On a tilting rotary axis, a cradle swings between two uprights and is locked by hand. This is the left one. Measure from the tilt axis, where it meets the face towards the cradle.

- Base: groove floor 89.5 mm below the axis, groove 14.6 mm wide and 1 mm deep, its inner flank in line with the inner face. Two M6 screws rise 13 mm from the floor, 28 mm to either side of the axis and 7 mm out from the inner face.
- Pivot: an 8 mm pin reaches 8.5 mm in, running in a pressed bush 10 mm across and 10 mm long.
- Clamp stud: 8 mm, 29.5 mm from the axis. It swings 90°, from straight below to straight behind, and must be stopped at both ends. It is plain for the first 13.4 mm and ends 26.4 mm out.
- On the stud: a 21 mm washer, 1.6 mm thick, and a lever pulling 2.8 kN; the lever needs 10 mm of thread.
- Dust outside; 2,000 a year.

The stud sets the thickness. At 14 mm the slot's ends meet almost only plain shank, and 10.8 mm of stud is left for the lever beyond its washer. I mill the upright from 6061 plate and anodise it.

The arc slot is 8.5 mm wide, on a 29.5 mm radius. Its ends are drawn in by the stud's 0.25 mm of side play, so the stops come at exactly 0 and 90°. Slot and pivot bore are cut in one set-up, since the stud must follow the arc.

The width is 83 mm. With the stud straight behind, the washer reaches 40 mm from the axis and the flat face goes to 41 mm. The top corners have a 25 mm radius, which still leaves the washer fully supported.

The bush's bore is blind, 11 mm deep, so no dust enters from outside. Two M6 holes, 16 mm deep, rise from the foot in the middle of the thickness.

The model, in build123d:

```python
"""Left upright. Origin on the pivot, inner face on z = 0; side is -1 for the left one."""

import math
from build123d import *

EDGE = 0.5  # chamfer of edges and mouths
BASE_T = 14.5
GROOVE_DEEP = 1
UPRIGHT_W, UPRIGHT_T, UPRIGHT_R = 83, 14, 25
PIVOT_H, CROWN = 103, 29  # tilt axis over the table; top of an upright over that axis
FOOT = PIVOT_H - BASE_T + GROOVE_DEEP
FOOT_PITCH, FOOT_TAP = 56, 16  # two M6 screws from below
SLOT_R, SLOT_W = 29.5, 8.5
STUD_LEAD = {-1: 0, 1: 45}  # the right lever stands so many degrees ahead of the left
SWING = 90
BUSH_D = 10
BUSH_SEAT = 11
STUD_D = 8


def on_slot(angle):
    """A point of the clamp stud's arc, so many degrees from under the pivot."""
    return SLOT_R * math.sin(math.radians(angle)), -SLOT_R * math.cos(math.radians(angle))


def slot_outline(side):
    """The ends are drawn in by the stud's play, so that they stop it at level and upright."""
    play = math.degrees((SLOT_W - STUD_D) / 2 / SLOT_R)
    with BuildLine() as arc:
        RadiusArc(*[on_slot(side * (angle - STUD_LEAD[side])) for angle in (play, SWING - play)], -side * SLOT_R)
    with BuildSketch() as outline:
        SlotArc(arc.wire(), SLOT_W)
    return outline.sketch


def upright_outline():
    with BuildSketch() as outline:
        with Locations((0, (CROWN - FOOT) / 2)):
            Rectangle(UPRIGHT_W, CROWN + FOOT)
        fillet(outline.vertices().group_by(Axis.Y)[-1], UPRIGHT_R)
    return outline.sketch


def slab(outline, thickness):
    """A plate with both rims chamfered."""
    with BuildPart() as plate:
        extrude(outline, amount=thickness)
        chamfer(plate.faces().filter_by(Plane.XY).edges(), EDGE)
    return plate.part


side = -1

with BuildPart() as upright:
    add(slab(upright_outline(), UPRIGHT_T))
    extrude(slot_outline(side), amount=UPRIGHT_T, both=True, mode=Mode.SUBTRACT)
    with Locations(Rot(180, 0, 0)):
        CounterSinkHole(BUSH_D / 2, BUSH_D / 2 + EDGE, BUSH_SEAT, 90)
    with Locations(Plane.XZ.offset(FOOT)), Locations((0, UPRIGHT_T / 2)), GridLocations(FOOT_PITCH, 0, 2, 1):
        Hole(6 / 2, FOOT_TAP)

result = upright.part
```
